- Closes the underside of a treat camera's base and passes the weight of the full product, 14 N, to the shelf.
- Heights are from the shelf; x, y from the body's centre, front at -y.
- Above it at z 4.5: the outer shell, 145 × 76, R21, with a 2 mm wall that must be centred.
- Two panels also stand on that level. Their backs lie 2.6 inside the outline at the front (101 wide) and 2.8 at the left (32 wide), both centred.
- The inner frame, whose edge lies 4 inside the outline, rests on it at z 5.5, with 2.9 mm screws from below at (-39, -18), (-39, 20), (63, -9) and (63, 9); heads 5.5 wide, 2.4 high.
- A 1 mm self-adhesive pad underneath must lie flat over the screws.
- Crumbs fall through at x 25 to 46, y 22 to 28.5.
- 60,000 a year.

This is a shallow ABS tray, moulded with its parting along the upper edge of the rim. The floor is 2 mm thick, from z 1 to 3. Three ribs and four 10 mm pads rise from it to the frame at z 5.5, so the weight goes straight down and does not bend the floor.

The screw heads seat at z 3.6. Being 2.4 mm high, they end at z 1.2, just inside the underside, and the pad lies flat over them. That leaves 1.9 mm of plastic under each head.

A lip 2 mm high and 1.4 mm thick stands 0.2 mm inside the shell's wall and centres it. It would run into the backs of the two panels, so it stops 3 mm short of them on each side.

A wall 1.4 mm thick round the crumb hole reaches up to the frame, so crumbs fall through and don't spread over the floor.

The part in FreeCAD (millimetres):

```python
"""Bottom plate."""

import math

import FreeCAD as App
import Part
from FreeCAD import Vector

WIDTH = 145
DEPTH = 76
CORNER = 21
PAD_T = 1
PLATE_TOP = 4.5
WALL = 2
DRAFT = 0.5
EDGE_R = 0.4
ROOT_R = 0.8
LARGE = (2.9, 2.4, 3.2, 6.5)
PANEL_W = 101
SIDE_W = 32
LIP_INSET, LIP_T, LIP_H = 2.2, 1.4, 2
FRAME_Z = 5.5
BASE_SCREWS = [(-39, -18), (-39, 20), (63, -9), (63, 9)]
BASE_SEAT = 3.6
DUST_OUTLET = (25, 46, 22, 28.5)  # crumb hole through frame, bottom plate and pad


def rounded(x0, x1, y0, y1, radius, z, inset=0):
    """A rounded rectangle at height z, set in by inset."""
    r = radius - inset
    cx0, cx1, cy0, cy1 = x0 + radius, x1 - radius, y0 + radius, y1 - radius
    arcs = []
    for i, (x, y) in enumerate([(cx1, cy1), (cx0, cy1), (cx0, cy0), (cx1, cy0)]):
        circle = Part.Circle(Vector(x, y, z), Vector(0, 0, 1), r)
        arcs.append(Part.ArcOfCircle(circle, i * math.pi / 2, (i + 1) * math.pi / 2))
    edges = []
    for i, arc in enumerate(arcs):
        following = arcs[(i + 1) % 4]
        edges.append(arc.toShape())
        edges.append(Part.LineSegment(arc.EndPoint, following.StartPoint).toShape())
    return Part.Wire(edges)


def outline(inset=0):
    """The limits and corner radius of the body's rounded outline, set in by inset."""
    x, y = WIDTH / 2 - inset, DEPTH / 2 - inset
    return (-x, x, -y, y, CORNER - inset)


def box(x0, x1, y0, y1, z0, z1):
    return Part.makeBox(x1 - x0, y1 - y0, z1 - z0, Vector(x0, y0, z0))


def discs(d, places, z0, z1):
    return [Part.makeCylinder(d / 2, z1 - z0, Vector(x, y, z0)) for x, y in places]


def straight(wire, height):
    return Part.Face(wire).extrude(Vector(0, 0, height))


def drafted(sizes, z0, z1, draft=DRAFT):
    """A solid from z0, where it has its size, to z1, where it is smaller by the draft."""
    inset = abs(z1 - z0) * math.tan(math.radians(draft))
    return Part.makeLoft([rounded(*sizes, z0), rounded(*sizes, z1, inset)], True, True)


def edges_at(shape, z):
    return [e for e in shape.Edges if abs(e.CenterOfMass.z - z) < 0.01]


floor = PAD_T + WALL
lip_top = PLATE_TOP + LIP_H

plate = drafted(outline(), PLATE_TOP, PAD_T, draft=2)
plate = plate.makeFillet(2 * EDGE_R, edges_at(plate, PAD_T))

# lip that centres the shell
lip = straight(rounded(*outline(LIP_INSET), PLATE_TOP), LIP_H)
lip = lip.cut(box(-PANEL_W / 2 - 3, PANEL_W / 2 + 3, -DEPTH, 0, PLATE_TOP - 1, lip_top + 1))
lip = lip.cut(box(-WIDTH, 0, -SIDE_W / 2 - 3, SIDE_W / 2 + 3, PLATE_TOP - 1, lip_top + 1))
part = plate.fuse(lip).removeSplitter()

pocket = drafted(outline(LIP_INSET + LIP_T), lip_top, floor, 1)
pocket = pocket.makeFillet(ROOT_R, edges_at(pocket, floor))
part = part.cut(pocket)

supports = []
for x in (-20, 10, 40):  # ribs under the frame
    supports.append(box(x - 0.6, x + 0.6, -(DEPTH - 12) / 2, (DEPTH - 12) / 2, floor, FRAME_Z))
supports += discs(10, BASE_SCREWS, floor, FRAME_Z)
supports.append(straight(rounded(*DUST_OUTLET, 2, floor, -1.4), FRAME_Z - floor))
part = part.multiFuse(supports).removeSplitter()

for hole in discs(6.2, BASE_SCREWS, PAD_T, BASE_SEAT) + discs(LARGE[2], BASE_SCREWS, PAD_T, FRAME_Z):
    part = part.cut(hole)
part = part.cut(drafted((*DUST_OUTLET, 2), FRAME_Z, PAD_T))

result = part.removeSplitter()
Part.show(result)
```
